This plate closes the front of a roughness tester's drive unit, and 1,200 are needed a year. Heights are from the unit's sole, sideways sizes from its centre, depths from the plate's outer face. Behind it stands a case tube, 23 wide and 27 mm high with 1 mm walls, 2.5 mm bevels below and 1.3 mm radii above; its edge is at depth 2.5, and the plate must centre and clamp it. The frame's face is at depth 3, with M2 threads 8.3 mm either side at height 22. A 7 mm bearing at height 20 has its face at depth 3.1, and a 6.8 mm wave washer needs 0.6 mm in front of it to press with 8 N. A 9 mm round pickup slides through at height 7; it can rise 2.4 mm, or sink until it rides on the case's floor at height 1.

The plate does three jobs at different depths, so I mill it from 6061. The outer 2.5 mm has the case's full outline and presses on its edge. A spigot 0.5 mm deep enters the bore with 0.1 mm of play a side, because an extruded bore varies.

A 7 mm pocket, 0.5 mm deep, faces the bearing. With the 0.1 mm between frame and bearing face it gives the washer its 0.6 mm.

The mouth is 10.8 mm wide, which leaves the pickup 0.9 mm a side. It runs from height 0.7 to 14.0. A raised pickup reaches 13.9, and a hanging one rides on the case's floor, 0.3 mm above the sill, so it never catches on the plate's edge. The corners have a 4 mm radius, which an end mill leaves easily.

Two countersunk M2 screws hold the plate, so no heads stand out of the front.

CAD program (OpenSCAD, mm):

```openscad
// Front plate.

$fn = 96;

DRIVE_W = 23;
DRIVE_H = 27;
CASE_WALL = 1;
CASE_BEVEL = 2.5;
END_T = 3;
END_SPIGOT = 0.5;
SPIGOT_PLAY = 0.1;  // a side, in the case's bore as extruded
LEG_GAP = 10.8;
SCREW_Z = 20;
BEARING_D = 7;
END_SCREWS = [[8.3, 22], [-8.3, 22]];
MOUTH = [LEG_GAP, 13.3];
MOUTH_Z = 7.35;
eps = 0.01;

module drive_section(inset = 0) {
    half = DRIVE_W / 2 - inset;
    bevel = CASE_BEVEL - 0.6 * inset;
    radius = 1.3 - inset;
    hull() {
        polygon([
            [-half + bevel, inset],
            [half - bevel, inset],
            [half, inset + bevel],
            [-half, inset + bevel]
        ]);
        for (x = [-half + radius, half - radius])
            translate([x, DRIVE_H - inset - radius])
                circle(radius);
    }
}

module rectangle_rounded(size, radius) {
    offset(r = radius)
        square([size[0] - 2 * radius, size[1] - 2 * radius], center = true);
}

// Through hole with a 90 degree countersink, its head up on z = 0
module countersunk_hole(radius, head_radius) {
    translate([0, 0, -END_T - eps])
        cylinder(r = radius, h = END_T + 2 * eps);
    translate([0, 0, radius - head_radius])
        cylinder(r1 = radius, r2 = head_radius + eps, h = head_radius - radius + eps);
}

// Lies with its outer face up on z = 0; y is the drive's height.
module end_plate(opening, height, radius) {
    difference() {
        union() {
            translate([0, 0, END_SPIGOT - END_T])
                linear_extrude(END_T - END_SPIGOT)
                    drive_section();
            translate([0, 0, -END_T])
                linear_extrude(END_T)
                    drive_section(CASE_WALL + SPIGOT_PLAY);
        }
        translate([0, height, -END_T - eps])
            linear_extrude(END_T + 2 * eps)
                rectangle_rounded(opening, radius);
        for (p = END_SCREWS)
            translate(p)
                countersunk_hole(1.1, 2.25);  // ISO 10642 M2
    }
}

difference() {
    end_plate(MOUTH, MOUTH_Z, 4);
    translate([0, SCREW_Z, -END_T - eps])
        cylinder(d = BEARING_D, h = END_SPIGOT + eps);  // seat of the wave washer
}
```
